This is the fixed outer tube of a five-stage telescope that links a chest mount to a wearer's upper arm; it stands in a 26 mm socket 7 mm deep, where two 2.5 mm pins meet it at 0° and 180°, 3.5 mm above the floor. A 90 mm tube, 22.36 mm across with a 22.56 mm PTFE band on its tail, slides inside and stands 8.5 mm out of the mouth when shut and 57 mm when open; an 8 mm wide, 0.5 mm thick PTFE strip lines the mouth to 22.5 mm. Two guide keys with 5 mm necks enter at 90° and 270°, 4 mm behind the mouth, under a bonded collar of 26 mm bore. The worst loads are 50 N sideways, 329 mm above the socket floor, and 22 N m of twist; two tubes are needed a year.

Length follows from the sliding tube: 90 mm less the 8.5 mm that stays out, plus 0.5 mm at the floor, gives 82 mm. The 22.7 mm bore leaves the tail band 0.14 mm of play. Over the last 8 mm it opens to 23.5 mm, so that the PTFE strip sits in a step and cannot slide inward. The outside is 25.86 mm, which leaves a glue gap in socket and collar.

A slot 3 mm wide and 45 mm long through one side lets air out ahead of the sliding tube for most of its stroke. It starts 12 mm above the floor, where the load gives 50 N × 317 mm = 15.9 N m. With the slot taken out of the section, that is about 26 MPa. The slot also opens the section to the twist. The closed tube at both its ends keeps the wall from warping, which pulls and pushes the slot's edges lengthwise: 0.194 × 22 N m × 45 mm / (1.58 mm × (12.14 mm)³) = 68 MPa, with the wall and its mean radius below the line.

Together they make 94 MPa. Even if the slot's round ends doubled that, 188 MPa would stay below the 276 MPa at which 6061-T6 yields. If the glue gave nothing, the twist would put 22 N m / 24.3 mm = 900 N on each pin. The tube is turned from bar, then cross-drilled for pins and keys and slotted on a mill.

The part in CadQuery (millimetres):

```python
"""Root tube."""

import cadquery as cq

LEAD_IN = 0.3
PIN = 2.5
PIN_SPREAD = 0.05
PIN_HOLE = PIN + PIN_SPREAD
ROOT_FLOOR = 4
TUBES = [(26, 22.7, 82), (22.5, 19.2, 90), (19, 15.7, 98), (15.5, 12.2, 106), (12, 8, 115)]  # outside, bore, length
TUBE_PLAY = 0.14  # on a diameter, in bush and band as cut; 0.09 is left after hard anodising
STRIP_T, BUSH_L = 0.5, 8  # PTFE guide strip: a bush in each mouth, so that no tube touches the next
COLLAR_L = 8
VENT, VENT_W = (13.5, 55.5), 3  # the slot in the root tube: its ends' centres
KEY_NECK = (5, 1.6)
ROOT_PIN = (0, 7.5, 8)  # the pin that clocks the end plate on its tube: angle, height, length

stage = 0

outside, bore, length = TUBES[stage]

# Lead-in chamfers on the outer rims, then the bore with the bush's seat in its mouth
part = (
    cq.Workplane("XY")
    .circle((outside - TUBE_PLAY) / 2)
    .extrude(length)
    .edges("%CIRCLE")
    .chamfer(LEAD_IN)
    .faces(">Z")
    .workplane()
    .cboreHole(bore, TUBES[stage + 1][0] + 2 * STRIP_T, BUSH_L)
    .faces(">Z")
    .edges(cq.selectors.RadiusNthSelector(0))
    .chamfer(LEAD_IN)
)

key_holes = (
    cq.Workplane("XZ", origin=(0, 0, length - COLLAR_L / 2))
    .circle(KEY_NECK[0] / 2)
    .extrude(outside, both=True)
)

pin_hole = (
    cq.Workplane("YZ", origin=(0, 0, ROOT_PIN[1] - ROOT_FLOOR))
    .circle(PIN_HOLE / 2)
    .extrude(outside, both=True)
)

vent = (
    cq.Workplane("YZ", origin=((bore - 1) / 2, 0, sum(VENT) / 2))
    .slot2D(VENT[1] - VENT[0] + VENT_W, VENT_W, 90)
    .extrude(outside)
)

result = part.cut(key_holes).cut(pin_hole).cut(vent)
```
